An 8 kg battery, 184 x 148 x 135 mm, enters a delivery robot from below through its 6.35 mm steel bottom plate, and this part carries it there. From the middle of the opening, with x along the pack: the opening is 192 x 160 mm, widened to 236 mm in x over the middle 112 mm of y. The plate has M5 threads at x = ±126, y = ±42. Two straps, 24 mm wide, cross the pack at y = ±42 and need M4 threads at x = ±107. The pack's leads leave its +x end, 100 mm above its base. The plate's underside is 32 mm above the floor, and nothing may hang more than 8 mm below it. Allow for shocks of 3 g and wet floors. 300 a year.

The tray must be thin, because it hangs under the plate, and stiff along the pack. I bend it from 1.9 mm mild steel and zinc plate it.

Two walls along the pack's long sides stand 45 mm high. They stiffen the floor and locate the pack with 0.55 mm to spare a side, and they pass through the 160 mm opening. The ends stay open, so the leads are free.

The floor runs out into ears, 270 x 108 mm overall, with 5.5 mm holes for the plate's screws and holes for M4 clinch nuts at the straps. The weakest place is where the walls end, 34 mm inside the screws. A 3 g shock of 235 N puts 4.0 N m there, and 108 x 1.9² / 6 = 65 mm³ gives 61 MPa, about a quarter of yield.

CAD program (CadQuery, mm):

```python
"""Battery tray."""

import cadquery as cq

GAUGE_14 = 1.9
CLEAR = {3: 3.4, 4: 4.5, 5: 5.5, 6: 6.6}
CLINCH_NUT_D = 5.4  # the hole for an M4 clinch nut
BATTERY, STRAP_Y, STRAP_W, STRAP_SCREW_X = (184, 148, 135), 42, 24, 107
PAN_SCREW_X = 126

wall, t = BATTERY[1] / 2 + 1.5, GAUGE_14

inside = (
    cq.Workplane("XY", origin=(0, 0, t))
    .box(BATTERY[0], 2 * wall - t, 45 - t, centered=(True, True, False))
    .edges("|X and <Z")
    .fillet(t)
)
channel = (
    cq.Workplane("XY")
    .box(BATTERY[0], 2 * wall + t, 45, centered=(True, True, False))
    .edges("|X and <Z")
    .fillet(2 * t)
    .cut(inside)
)

flange = (
    cq.Workplane("XY")
    .rect(2 * PAN_SCREW_X + 18, 2 * STRAP_Y + STRAP_W)
    .extrude(t)
    .edges("|Z")
    .fillet(4)
    .faces(">Z")
    .workplane(origin=(0, 0, 0))
    .rarray(2 * STRAP_SCREW_X, 2 * STRAP_Y, 2, 2)
    .hole(CLINCH_NUT_D)
    .rarray(2 * PAN_SCREW_X, 2 * STRAP_Y, 2, 2)
    .hole(CLEAR[5])
)

result = channel.union(flange)
```
